- Backs a lockable main switch on the outside of a painted steel case with a skin of only 1.0 mm.
- The switch clamps the skin and this part between its front plate, 74 x 74 mm, and its body. It is built for 2.0 mm in all.
- Datum is the switch's shaft, 6 mm in diameter. Four M4 screws sit at ±18 mm in both directions.
- Hand torque on the knob, and up to three padlocks hanging from it.
- Wiped weekly with 70% alcohol; visible.
- 200 a year.

The clamping thickness settles the gauge: 1.0 mm here plus the 1.0 mm skin makes the 2.0 mm that the switch expects.

The plate is 84 mm square, so it shows 5 mm all round the switch and spreads the knob's and padlocks' load over more of the thin skin. A 10 mm hole clears the shaft, and four 4.5 mm holes pass the screws. The corners have a 5 mm radius.

Stainless 304 needs no paint that padlocks could chip, and it stands alcohol. The plate is laser-cut flat, tumbled to take off the burr, and passivated.

CAD program (build123d, mm):

```python
"""Switch escutcheon."""

from build123d import *

SHEET = 1.0
CLEAR = {3: 3.4, 4: 4.5, 5: 5.5, 6: 6.6, 8: 9, 10: 12}  # clearance holes
CORNER = 5  # radius at the corners of flat lids and plates


def grid(xs, ys):
    return [(x, y) for x in xs for y in ys]


def row(pitch, count, middle=0):
    return [middle + pitch * (k - (count - 1) / 2) for k in range(count)]


def border(size, counts=(2, 2), middle=(0, 0)):
    """Evenly spaced spots round a rectangle."""
    xs, ys = (row(s / (n - 1), n, m) for s, n, m in zip(size, counts, middle))
    return [(x, y) for x, y in grid(xs, ys) if x in (xs[0], xs[-1]) or y in (ys[0], ys[-1])]


SWITCH_HOLE = 10
SWITCH_SCREWS = border((36, 36))
ESCUTCHEON = (84, 84)
MIDDLE = [(0, 0)]


def oblongs(size, spots, corner):
    with BuildSketch() as outline:
        with Locations(*spots):
            RectangleRounded(*size, corner) if corner else Rectangle(*size)
    return outline.sketch


def blank(size, t, corner=0, at=(0, 0), z=0):
    extrude(Plane.XY.offset(z) * oblongs(size, [at], corner), t)


def holes(d, spots=MIDDLE, on=Plane.XY, reach=5):
    with Locations(*[on.location * Pos(*spot) for spot in spots]):
        Cylinder(d / 2, 2 * reach, mode=Mode.SUBTRACT)


with BuildPart() as plate:
    blank(ESCUTCHEON, SHEET, CORNER)
    holes(SWITCH_HOLE)
    holes(CLEAR[4], SWITCH_SCREWS)

result = plate.part
```
